An open steel tube at the end of a handlebar can cut like a punch in a fall. We need a plug to close it on our stunt scooter, 40,000 a year for two ends each.

The tube is 22.2 mm outside and 19.2 mm inside, cut square. A rubbery grip, 32.5 mm across, ends flush with it. The plug should cover both faces. It goes in by hand or with a light tap, and must stay in when the scooter is thrown down or the bar end scrapes along concrete. Sun, rain and grit are normal. Keep what sticks out under 10 mm.

The plug has to be soft outside, hold by itself and mould cleanly, so it is one injection moulding in TPE.

- **Head:** 32.5 mm across, flush with the grip, and 7 mm thick with a 4 mm rounded rim, so no tube edge is exposed. A shallow 20 mm dish marks its face.
- **Plug:** 18 mm long and 19.6 mm across at the head, tapering by half a degree. Three barbs swell to 20.4 mm, 1.2 mm over the bore. Their slopes face inwards and their steps outwards, so the plug goes in more easily than it comes out.
- **Hollows:** a 15 mm core runs up the plug and leaves about 2.3 mm of wall that can give as the barbs pass. It stops 3 mm below the dish. A ring-shaped recess under the head keeps that wall even too, and so avoids sink marks.

CAD program (FreeCAD, mm):

```python
"""Bar end."""

import math

import FreeCAD as App
import Part
from FreeCAD import Vector

EDGE = 0.5  # sinks each barb's small end into the plug
BAR_D, BAR_WALL = 22.2, 1.5  # standard grip seat
COLLAR_D = 32.5
BAR_END_H, BAR_END_R, BAR_END_WALL = 7, 4, 3
BAR_END_DISH_D, BAR_END_DISH = 20, 0.4
PLUG_D, PLUG_L, PLUG_CORE_D, PLUG_DRAFT = BAR_D - 2 * BAR_WALL + 0.4, 18, 15, 0.5
BARBS, BARB_D, BARB_L, BARB_PITCH = 3, PLUG_D + 0.8, 3, 5

end = Part.makeCylinder(COLLAR_D / 2, BAR_END_H)
rim = [e for e in end.Edges if e.BoundBox.ZMin > BAR_END_H / 2]
end = end.makeFillet(BAR_END_R, rim)
dish = Part.makeCylinder(
    BAR_END_DISH_D / 2, BAR_END_DISH, Vector(0, 0, BAR_END_H - BAR_END_DISH)
)
end = end.cut(dish)

draft = math.radians(PLUG_DRAFT)
tip_r = PLUG_D / 2 - PLUG_L * math.tan(draft)
profile = Part.makePolygon(
    [
        Vector(0, 0, 0),
        Vector(PLUG_D / 2, 0, 0),
        Vector(tip_r + math.sin(draft), 0, -PLUG_L + math.cos(draft)),
        Vector(tip_r - 1, 0, -PLUG_L),
        Vector(0, 0, -PLUG_L),
        Vector(0, 0, 0),
    ]
)
plug = Part.Face(profile).revolve(Vector(0, 0, 0), Vector(0, 0, 1), 360)
for k in range(1, BARBS + 1):
    barb = Part.makeCone(
        PLUG_D / 2 - EDGE, BARB_D / 2, BARB_L, Vector(0, 0, -k * BARB_PITCH)
    )
    plug = plug.fuse(barb)

core_l = PLUG_L + BAR_END_H - BAR_END_DISH - BAR_END_WALL
core = Part.makeCone(
    PLUG_CORE_D / 2,
    PLUG_CORE_D / 2 - core_l * math.tan(math.radians(1)),
    core_l,
    Vector(0, 0, -PLUG_L),
)
relief_h = BAR_END_H - BAR_END_R
relief = Part.makeCylinder(COLLAR_D / 2 - BAR_END_WALL, relief_h).cut(
    Part.makeCylinder(BAR_D / 2, relief_h)
)  # keeps the wall even

result = end.fuse(plug).cut(core).cut(relief).removeSplitter()
Part.show(result)
```
